A lantern hangs from a boom above an indoor robot, so that people see it over the crowd. This part is the upright between the stand's foot and the boom. Two a year.

- Both ends enter bought clamp joints for 28 mm pipe. The joints' centres are 1,022.5 mm apart, and each socket's floor lies 30 mm from its centre.
- Two brace joints with a 28.1 mm bore slide over it, centred 260 mm above the foot joint and 295 mm below the boom joint.
- A tug on the lantern bends it with up to 53 N m.
- A cable is tied along the outside.
- It stands in full view, and weight this high up is unwelcome.

The joints settle the outside diameter, so the material and the wall are what remain. Steel pipe with a 0.8 wall has a modulus of 452 mm³ at 28 mm. The 53 N m then gives 117 MPa, half the yield of S235. An aluminium pipe of this wall would bend three times as far, and the lantern would nod.

The length follows from the sockets: 1,022.5 - 2 x 30 = 962.5, so that both ends stand on their socket floors. The pole weighs about 0.5 kg.

There are no holes. The clamps grip the outside, the brace joints are glued to it and the cable is tied on, so the thin wall is nowhere weakened and the braces can slide to their places before they are fixed.

It is sawn square from stock pipe and coated ivory, which protects the steel and finishes a part that everyone sees. The coat must be sprayed paint, at most 0.03 mm thick: a pipe of exactly 28 then measures 28.06 and still slides through the 28.1 bores of the brace joints. Stock pipe may be 0.08 over, which makes 28.14 with the paint, so each brace joint is tried on the painted pole, and a tight one has its plastic bore eased with abrasive cloth until it slides. Powder coat, at 0.06 or more, would bring even a pipe of exactly 28 to 28.12, and they would not go on.

The model, in OpenSCAD:

```openscad
// Pole.

$fn = 96;

eps = 0.01;

COVER_TOP = 840;
PIPE_D = 28;
PIPE_WALL = 0.8;
JOINT_D = 35;
JOINT_GAP = 30;
FOOT_Z = COVER_TOP + JOINT_D / 2;
BOOM_Z = 1880;
POLE_LENGTH = BOOM_Z - FOOT_Z - 2 * JOINT_GAP;

module sleeve(d, bore, length) {
    difference() {
        cylinder(d = d, h = length);
        translate([0, 0, -eps])
            cylinder(d = bore, h = length + 2 * eps);
    }
}

sleeve(PIPE_D, PIPE_D - 2 * PIPE_WALL, POLE_LENGTH);
```
